The carrier holds the motor of a robot joint between the gear and the rear bearing. Heights run rearward from the gear's face.

At 0 the gear offers a flange of 170 mm with a 141 mm recess, 2 mm deep, which must centre the motor within 0.02 mm. Twelve M6 on a 158 mm circle, the first at 15°, and two M4 at 90° and 270° pass through into it. A housing rib with a 134 mm opening bears on the carrier at 8 mm.

The stator is 114.9 mm across; its core lies from 16 to 62 mm, with windings 7 mm longer at each end. A bearing shield, 132 mm across with a 115 mm pilot 2 mm deep, closes the rear at 72 mm with three M4 on 123.5 mm, the first at 70°, which reach 7 mm into the carrier. A 52 × 68 × 7 mm shaft seal keeps gear grease out.

Peak motor torque is 16 Nm, and its heat must reach the housing. The joint's own torque, 800 Nm at its peak, passes from the gear through the carrier into the rib. 3,000 a year.

Heat and concentricity lead here. Aluminium carries the heat to the housing, and a cup with a flange is an easy shape to cast, so I choose A356 in a gravity die and turn the seats from both sides.

The stator is bonded. Heated by 80 K, aluminium outgrows steel by 11 × 10⁻⁶ × 115 × 80 = 0.1 mm across the bore, and a shrink fit would let go. The bond carries little torque: 16 Nm over the core's surface is 0.017 MPa. Heat loads it far more: to hold the 8.5 mm wall back by 0.05 mm on the radius takes up to 70,000 × 8.5 × 0.05 / 62² = 8 MPa of pull. So I use an epoxy cured at 100 °C, the top of that range: the bore then squeezes the core when cold, and heat only eases the grip.

One 115 mm bore takes both the stator and the shield's pilot, so the rear bearing lines up with the motor. The core has 0.06 mm of room for glue all round, so an aluminium arbor with sprung fingers, seated in the bore's rear end, centres it while the bond cures. A shoulder at 16 mm stops the core. In front, a narrow ring 1.5 mm high enters the gear's recess with 0.01 mm of play on the radius.

The flange is 8 mm thick, clamped between gear and rib. The joint's 800 Nm crosses it by friction: at a radius of 79 mm that is 10.1 kN, and twelve M6 of class 8.8, at 9 kN each on clean, dry faces, hold 12 × 9 × 0.15 = 16 kN. The barrel, 132 mm across, passes the rib, and its 8.5 mm wall has room for the M4 threads.

The model, in CadQuery:

```python
"""Large motor carrier. Z runs rearward from the joint's output face, so the gear's face, the brief's 0, lies at z = 81."""

import math
import cadquery as cq

LEAD_IN = 0.5
THREADS = {4: (0.7, 4.5), 6: (1, 6.6)}  # pitch, clearance hole

flange_t = 26  # output flange
ring_h = 22  # circular spline
race_r = 70  # crossed roller bearing
race_h = 28
outer_r = 85
outer_bolt_r = 79
hat_t = 4  # flexspline's flange
gear_screw = 6
unit_screw = 4  # holds the drive together and clocks it in the rib
carrier_r = 66
carrier_t = 8
stator_r = 57.5
stator_h = 60
winding_h = 7  # end turns
seal_r = 34
brake_h = 20
plate_screw, plate_screw_l = 4, 45

GEAR_SCREWS = 12
GEAR_SCREW_ANGLE, UNIT_SCREW_ANGLE = 15, 90
GEAR_PILOT_H, GEAR_PILOT_W, GEAR_PILOT_PLAY = 1.5, 3, 0.01  # centres the motor on the gear
BEARING_W = 7
SHIELD_PILOT = 2
ENCODER_ROOM, PLATE_T = 7, 4
PLATE_SCREW_ANGLE = 70

# stations along the axis
race_z = flange_t + ring_h + 1
hat_z = race_z + race_h
carrier_z = hat_z + hat_t
rib_z = carrier_z + carrier_t
stator_z = rib_z + 1
stack_z = stator_z + winding_h
shield_z = stator_z + stator_h + 1 + SHIELD_PILOT
brake_z = shield_z + BEARING_W
plate_z = brake_z + brake_h + ENCODER_ROOM
plate_top = plate_z + PLATE_T
post_r = (stator_r + carrier_r) / 2


def chamfered(corners):
    """The points of a closed outline; a corner (r, z, c) is broken by c."""
    points = []
    for before, here, after in zip(corners[-1:] + corners, corners, corners[1:] + corners[:1]):
        if len(here) == 2:
            points.append(here)
            continue
        for other in (before, after):
            share = here[2] / math.dist(here[:2], other[:2])
            points.append((here[0] + (other[0] - here[0]) * share, here[1] + (other[1] - here[1]) * share))
    return points


def bolt_holes(r, z, count, start, d, depth):
    """Cylinders on a bolt circle; a negative depth runs down from z."""
    return (
        cq.Workplane("XY", origin=(0, 0, z))
        .polarArray(r, start, 360, count)
        .circle(d / 2)
        .extrude(depth)
    )


pilot, face, rim = race_r + 0.5 - GEAR_PILOT_PLAY, carrier_z - GEAR_PILOT_H, outer_r - 0.2
motor_carrier_outline = [
    (seal_r, carrier_z, LEAD_IN),
    (pilot - GEAR_PILOT_W, carrier_z),
    (pilot - GEAR_PILOT_W, face, 0.3),
    (pilot, face, 0.3),
    (pilot, carrier_z),
    (rim, carrier_z, 0.3),
    (rim, rib_z, LEAD_IN),
    (carrier_r, rib_z),
    (carrier_r, shield_z, LEAD_IN),
    (stator_r, shield_z, LEAD_IN),
    (stator_r, stack_z),
    (stator_r - 1.5, stack_z),
    (stator_r - 1.5, rib_z),
    (seal_r - 2, rib_z),
    (seal_r - 2, rib_z - 1),
    (seal_r, rib_z - 1),
]
motor_carrier = (
    cq.Workplane("XZ")
    .polyline(chamfered(motor_carrier_outline))
    .close()
    .revolve(360, (0, 0, 0), (0, 1, 0))
)

# plate threads, with the core drilled deeper
pitch = THREADS[plate_screw][0]
thread_depth = shield_z - plate_top + plate_screw_l + 1.5
for d, depth in ((plate_screw, thread_depth), (plate_screw - pitch, thread_depth + 3 * pitch)):
    motor_carrier = motor_carrier.cut(bolt_holes(post_r, shield_z, 3, PLATE_SCREW_ANGLE, d, -depth))

# drive screw holes and unit screw holes
for screw, count, start in ((gear_screw, GEAR_SCREWS, GEAR_SCREW_ANGLE), (unit_screw, 2, UNIT_SCREW_ANGLE)):
    clearance = THREADS[screw][1]
    motor_carrier = motor_carrier.cut(bolt_holes(outer_bolt_r, carrier_z, count, start, clearance, carrier_t + 0.5))

result = motor_carrier
```
